- The right leg of a 48 g walking toy. At times it carries the whole toy, about 0.5 N.
- Datum: the hip axis, with distances outward from the toy's middle plane.
- Hip: a split snap pin, 4.6 mm in diameter, from 15.5 to 24 mm out. Its barbs begin at 21.5 and measure 5.4 mm across. It circles at a radius of 4.2 mm, up to 58 rpm. The disc that carries it is 18.4 mm across, with bosses out to 15.5.
- Guide: a link with a 3.4 mm eye, from 19.4 to 23.0 out, centred 14.2 ahead of the hip and 25.4 above. Up to 20.7 the eye is a collar, 5.4 mm across; the link's arm lies from there outward.
- Foot: its top is 26 mm below the hip. It has three slots, 1.65 × 2.95 mm, at 9.4, 6.1 and 2.8 mm ahead, centred 16.5 out. They widen 3.1 mm down; the floor is at 4.1.
- A child pushes the joints together by hand and takes the leg off again.
- Keep within 30 mm of the middle plane. 200,000 a year.

The leg has to snap on, stay light and clear the turning disc. ABS takes the snapping. The mould pulls across the body, and every feature is shaped for that one direction.

The thigh is a shell with 1.3 mm walls, open toward the body. Its rim lies 16.5 mm out, 1 mm clear of the bosses. A boss inside it carries the hip bore of 4.8 mm. That bore ends in a wider mouth at 21.5, where the pin's barbs spread and hold.

A tapered strut reaches up to the guide. Its 3.2 mm pin runs from 19.1 to 24.0, right through the eye. The strut is cut down round the pin's foot to make room for the eye.

Three tabs, 4.0 mm long, enter the foot. The middle one is a press fit. The outer two are thin enough to spring, and their 0.15 mm barbs catch where the slots widen. The barbs are drawn in the side outline, so the straight pull forms them.

The part in CadQuery (millimetres):

```python
"""Leg right.

The origin is on the hip axis, in the toy's middle plane; X points back and Y up. The leg is drawn as a left one,
with Z outward, and mirrored at the end: in the finished part outward is -Z.
"""

import math
import cadquery as cq

WALL = 1.3
LEAN, CORE_LEAN = math.tan(math.radians(1)), math.tan(math.radians(0.6))  # draft on walls, and on bosses, ribs and bores
PRESS = 0.05
PLAY = 0.2  # a moulded pin in its eye, and the end play of a limb
LEAD_IN = 0.3
EDGE_R = 0.5
LEG_PIN = (-14.2, 25.4)  # from the hip
SOLE_DROP = 26
SNAP_D = 4.6
SNAP_NECK = 6.0
CRANK_BOSS_Z = 15.5
LEG_RIM = 16.5
THIGH_OUTLINE = [(8.7, 3.9, 2.2, 0.7), (-3, 15.8, 6, 0.8), (-13.9, 8.6, 11, 1.7), (-16.9, -9.2, 4.5, 0.7), (-5.6, -15.3, 1.6, 0.5)]
THIGH_ROWS = [(0, 1), (3.2, 0.985), (6, 0.96), (7.9, 0.885), (9, 0.77), (9.6, 0.56), (9.95, 0.3), (10.05, 0.1)]  # height over the rim, size
THIGH_CROWN = (0.6, -0.6)  # the sections close in on this point
HIP_BOSS_D, HIP_HOLE_D = 8.8, 6.6
SHIN_OUTLINE = [(-5, -10, 0, -1.9), (-14, -24, 0), (-14, -SOLE_DROP, 0), (-1.3, -SOLE_DROP, 0.8), (6.3, -12.9, 1.8), (3.9, -9.6, 1.8), (-1.5, -6.8, 0)]
SHIN_ROOM = [(-9, -10.5, 0), (-6.2, -14.6, 0, -0.3), (-9.6, -21.4, 0), (-9.6, -SOLE_DROP, 0), *SHIN_OUTLINE[3:-1], (-4.2, -5.4, 0)]
SHIN_H, SHIN_TILT = 21.2, 5
INSTEP, INSTEP_TURN = (-8.5, 0, 20.4), -17  # the foot narrows toward the toe
TOE_OUTLINE = [(-16.3, -SOLE_DROP, 0.3), (-1.9, -SOLE_DROP, 0.3), (-1.5, -24.6, 0.3), (-10, -24.6, 0.3), (-11.6, -23.1, 0.6), (-16, -24.2, 0.5)]
TOE_Z = (13.7, 18.4)
SHIN_PAD_AT, SHIN_PAD, SHIN_PAD_TURN = (-3.2, -21.2), (5.2, 3.0, 0.5), 58
STUD_X, STUD_D, STUD_H = 1.1, 1.6, 0.3  # two studs on the pad
KNEE_STEP = [(-6.2, -15.6, 0.2), (-3.6, -13.4, 0.2), (-4.6, -11.6, 0.2), (-7, -14, 0.2)]
STRUT_ROOT, STRUT_W, STRUT_TIP_D, STRUT_H = (-6.2, 10.8), 7.6, 5.2, 20.4
LEG_PIN_D, LEG_PIN_Z = 3.2, (19.1, 24)
TAB_X, TAB_SIZE = (-9.4, -6.1, -2.8), (1.7, 4.0, 3.0)  # the middle tab is pressed into the foot
TAB_GRIP, TAB_SPRING_T, TAB_BARB = 3.1, (0.95, 0.8), 0.15  # the outer two taper and spring, with 2 % strain, and their barbs close under it
COLLAR_D = 5.4


def turned(v, degrees):
    """A vector turned about Z."""
    c, s = math.cos(math.radians(degrees)), math.sin(math.radians(degrees))
    return cq.Vector(v.x * c - v.y * s, v.x * s + v.y * c, 0)


def profile(corners, inset=0.0, z=0.0):
    """The face inside an outline, set back by inset, at height z."""
    rows = [(*c, 0, 0)[:4] for c in corners]
    points = [cq.Vector(x, y, 0) for x, y, _, _ in rows]
    chords = [b - a for a, b in zip(points, points[1:] + points[:1])]
    swings = [math.degrees(2 * math.atan(2 * row[3] / chord.Length)) for row, chord in zip(rows, chords)]
    moved, radii = [], []
    for k, point in enumerate(points):
        before = turned(chords[k - 1].normalized(), 90 + swings[k - 1])
        after = turned(chords[k].normalized(), 90 - swings[k])
        moved.append(point + (before + after) * (inset / (1 + before.dot(after))))
        radii.append(rows[k][2] and max(rows[k][2] - math.copysign(1, before.cross(after).z) * inset, 0.2))
    edges = []
    for a, b, swing in zip(moved, moved[1:] + moved[:1], swings):
        middle = (a + b) * 0.5 + turned(b - a, -90) * (math.tan(math.radians(swing / 2)) / 2)
        edges.append(cq.Edge.makeThreePointArc(a, middle, b) if swing else cq.Edge.makeLine(a, b))
    face = cq.Face.makeFromWires(cq.Wire.assembleEdges(edges))
    for point, radius in zip(moved, radii):
        if radius:
            corner = min(face.Vertices(), key=lambda v: (v.Center() - point).Length)
            face = face.fillet2D(radius, [corner])
    return face.moved(cq.Location((0, 0, z)))


def drafted(corners, start, end, inset=0.0, lean=LEAN):
    """An outline raised from start to end; it narrows toward the end."""
    sections = [profile(corners, inset, start), profile(corners, inset + lean * abs(end - start), end)]
    return cq.Workplane(obj=cq.Solid.makeLoft([face.outerWire() for face in sections], True))


def slab(corners, start, end):
    return cq.Workplane(obj=cq.Solid.extrudeLinear(profile(corners, 0, start), cq.Vector(0, 0, end - start)))


def post(place, d, start, end, lean=CORE_LEAN):
    """A round boss or hole of diameter d at start; it narrows toward the end."""
    base, length = cq.Vector(place[0], place[1], start), abs(end - start)
    way = cq.Vector(0, 0, math.copysign(1, end - start))
    if lean:
        return cq.Workplane(obj=cq.Solid.makeCone(d / 2, d / 2 - lean * length, length, base, way))
    return cq.Workplane(obj=cq.Solid.makeCylinder(d / 2, length, base, way))


def peg(place, d, start, end, lean=0.0):
    """A pin with a lead-in at its end."""
    return post(place, d, start, end, lean).edges(">Z").chamfer(LEAD_IN)


def around(place, size, radius=0.0):
    (x, y), dx, dy = place, size[0] / 2, size[1] / 2
    return [(x - dx, y - dy, radius), (x + dx, y - dy, radius), (x + dx, y + dy, radius), (x - dx, y + dy, radius)]


def link(a, width, b, tip_d):
    """The outline of an arm from a square root at a to a round tip about b."""
    a, b = cq.Vector(*a, 0), cq.Vector(*b, 0)
    side = turned((b - a).normalized(), 90)
    corners = [a - side * (width / 2), b - side * (tip_d / 2), b + side * (tip_d / 2), a + side * (width / 2)]
    return [(c.x, c.y, 0, tip_d / 2 * (k == 1)) for k, c in enumerate(corners)]


def lead_in(place, d, at, way, size=LEAD_IN):
    """The chamfer at the mouth of a bore that runs from at, up (1) or down (-1)."""
    return post(place, d + 2 * size, at, at + way * (size + 0.1), 1)


def snap_eye(place, base, mouth_d, end):
    """The bore for a snap pin that stands at base, and the wider mouth in which its barbs lie."""
    shoulder = base + SNAP_NECK
    return [post(place, SNAP_D + PLAY, base, shoulder, 0), post(place, mouth_d + 0.2, end, shoulder), lead_in(place, SNAP_D + PLAY, base + PLAY, 1)]


def thigh_body(wall=0.0):
    top = THIGH_ROWS[-1][0]
    outline = profile(THIGH_OUTLINE, wall).outerWire()
    sections = []
    for height, size in THIGH_ROWS:
        z = LEG_RIM + height - wall * max(height / top, height == 0)
        place = cq.Location((THIGH_CROWN[0] * (1 - size), THIGH_CROWN[1] * (1 - size), z))
        sections.append(outline.scale(size).moved(place))
    return cq.Workplane(obj=cq.Solid.makeLoft(sections))


SHIN_FACE = cq.Location((0, SHIN_OUTLINE[0][1], SHIN_H), (SHIN_TILT, 0, 0))
STRUT_OUTLINE = link(STRUT_ROOT, STRUT_W, LEG_PIN, STRUT_TIP_D)


def above(place):
    """A block that covers all of the shin over a tilted plane."""
    return cq.Workplane(cq.Plane(place)).rect(100, 100).extrude(50)


def shin_body(wall=0.0):
    shin = drafted(SHIN_ROOM if wall else SHIN_OUTLINE, LEG_RIM - bool(wall), SHIN_H + 1, wall)
    shin = shin.cut(above(SHIN_FACE * cq.Location((0, 0, -wall))))
    if not wall:
        shin = shin.faces(">Z").edges().fillet(EDGE_R)
        shin = shin.cut(above(cq.Location(INSTEP, (0, INSTEP_TURN, 0))))
    return shin


def strut_step(wall=0.0):
    """The room round the leg's pin for the collar of its eye."""
    return post(LEG_PIN, COLLAR_D + 2 * (LEAD_IN + PLAY + wall), STRUT_H + 1, LEG_PIN_Z[0] - wall)


def strut_room(wall):
    return drafted(STRUT_OUTLINE, LEG_RIM - 1, STRUT_H - wall, wall).cut(strut_step(wall))


def leg_tabs():
    """The three tabs for the foot."""
    (width, length, depth), tabs = TAB_SIZE, []
    for side, x in zip((-1, 0, 1), TAB_X):
        edge, (thick, thin), half = width / 2 - PRESS / 2, TAB_SPRING_T, (depth - PLAY * abs(side)) / 2
        barbed = [(edge, 0), (edge, TAB_GRIP), (edge + TAB_BARB, TAB_GRIP + TAB_BARB), (edge + TAB_BARB, TAB_GRIP + 2 * TAB_BARB), (edge - 0.1, length),
                  (edge - thin, length), (edge - thin, TAB_GRIP), (edge - thick, LEAD_IN), (edge - thick - LEAD_IN, 0)]
        plain = [(width / 2, 0), (width / 2, length - LEAD_IN), (width / 2 - LEAD_IN, length), (LEAD_IN - width / 2, length), (-width / 2, length - LEAD_IN), (-width / 2, 0)]
        points = [(x + (side or 1) * out, -SOLE_DROP - down) for out, down in (barbed if side else plain)]
        tabs.append(cq.Workplane("XY", origin=(0, 0, LEG_RIM - half)).polyline(points).close().extrude(2 * half))
    return tabs


def make_leg_left():
    leg = drafted(STRUT_OUTLINE, LEG_RIM, STRUT_H).faces(">Z").edges().fillet(EDGE_R)
    leg = leg.cut(strut_step())
    leg = leg.union(peg(LEG_PIN, LEG_PIN_D + 0.03, *LEG_PIN_Z, CORE_LEAN))  # turns in the eye of the guide
    leg = leg.union(shin_body())

    pad_place = (SHIN_FACE * cq.Location((SHIN_PAD_AT[0], SHIN_PAD_AT[1] - SHIN_OUTLINE[0][1], 0))
                 * cq.Location((0, 0, 0), (0, 0, 1), SHIN_PAD_TURN))
    pad = drafted(around((0, 0), SHIN_PAD, 0.8), -0.2, SHIN_PAD[2], lean=0.5)
    leg = leg.union(pad.val().moved(pad_place))
    for x in (-STUD_X, STUD_X):
        stud = post((x, 0), STUD_D, SHIN_PAD[2], SHIN_PAD[2] + STUD_H, 0.5)
        leg = leg.union(stud.val().moved(pad_place))

    leg = leg.union(drafted(KNEE_STEP, LEG_RIM, SHIN_H + 1))
    leg = leg.union(thigh_body())
    leg = leg.cut(thigh_body(WALL)).cut(shin_body(WALL)).cut(strut_room(WALL))  # hollow toward the body
    leg = leg.union(slab(TOE_OUTLINE, *TOE_Z))
    for tab in leg_tabs():
        leg = leg.union(tab)
    hip_boss = post((0, 0), HIP_BOSS_D, LEG_RIM + THIGH_ROWS[-1][0], CRANK_BOSS_Z + PLAY).intersect(thigh_body(WALL / 2))
    leg = leg.union(hip_boss)
    for bore in snap_eye((0, 0), CRANK_BOSS_Z, HIP_HOLE_D, LEG_RIM + THIGH_ROWS[-1][0] + 1):
        leg = leg.cut(bore)
    return leg


part = make_leg_left()

result = part.mirror("XY")
```
